Four of these side by side, 5.8 mm apart, carry a power supply's 100 A output along its circuit board, two for each pole, so each takes up to 50 A. Each is soldered into two 3.2 mm plated holes, 17 mm apart, in a board 1.6 mm thick. Cooling air flows along them and should draw heat out of the board. An earthed steel grille stands 2.7 mm behind the rear hole's centre; its lower edge is 7.1 mm above the board, and at least 2.5 mm must stay clear to it. Up to 25 mm of height is free. The yearly need is 800,000.

Copper, 1.5 mm thick and stood on edge, leaves 4.3 mm for air between neighbours and gives each bar two tall cooled faces. It is stamped in a progressive die, tumbled, and tinned for soldering.

The bar is 18 mm high and bridges 2.5 mm above the board between two shouldered feet. The 15.5 x 1.5 mm section carries 50 A at 2.2 A/mm². The pins, 2.5 x 1.5 mm, are the narrowest part at 13 A/mm², but over the board's 1.6 mm each loses only about 0.02 W. They reach 1.2 mm through the board for the solder.

A full-height rear end would come within 1 mm of the grille. Above 3.5 mm the end therefore slopes forward by 4.5 mm, which leaves 3 mm to the grille's lower edge.

The model, in FreeCAD:

```python
"""Busbar. A bridge on two shouldered pins, tall enough to cool the board. Its rear end steps back from the grille."""

import FreeCAD as App
import Part
from FreeCAD import Vector

BOARD_T = 1.6
BUSBAR_PIN = 2.5
BUSBAR_SPAN, BUSBAR_T, BUSBAR_Z, BUSBAR_STEP = 17.0, 1.5, (2.5, 18.0), (4.5, 3.5)
LEAD_L = BOARD_T + 1.2

foot, (back, low) = BUSBAR_PIN + 1.5, BUSBAR_STEP
end = (BUSBAR_SPAN + foot) / 2


def round_corners(solid, radius):
    edges = [e for e in solid.Edges if abs(e.tangentAt(e.FirstParameter).y) > 0.99]
    return solid.makeFillet(radius, edges)


def centred_box(length, height, x=0):
    return Part.makeBox(length, BUSBAR_T, height, Vector(x - length / 2, -BUSBAR_T / 2, -height / 2))


points = [(-end, 0), (end, 0), (end, low), (end - back, low + back), (end - back, BUSBAR_Z[1]), (-end, BUSBAR_Z[1])]
profile = Part.makePolygon([Vector(x, -BUSBAR_T / 2, z) for x, z in points + points[:1]])
outline = round_corners(Part.Face(profile).extrude(Vector(0, BUSBAR_T, 0)), 0.7)
opening = round_corners(centred_box(BUSBAR_SPAN - foot, 2 * BUSBAR_Z[0]), 1)
pins = [
    round_corners(centred_box(BUSBAR_PIN, 2 * LEAD_L, x), 0.7)
    for x in (-BUSBAR_SPAN / 2, BUSBAR_SPAN / 2)
]

result = outline.cut(opening).multiFuse(pins).removeSplitter()
Part.show(result)
```
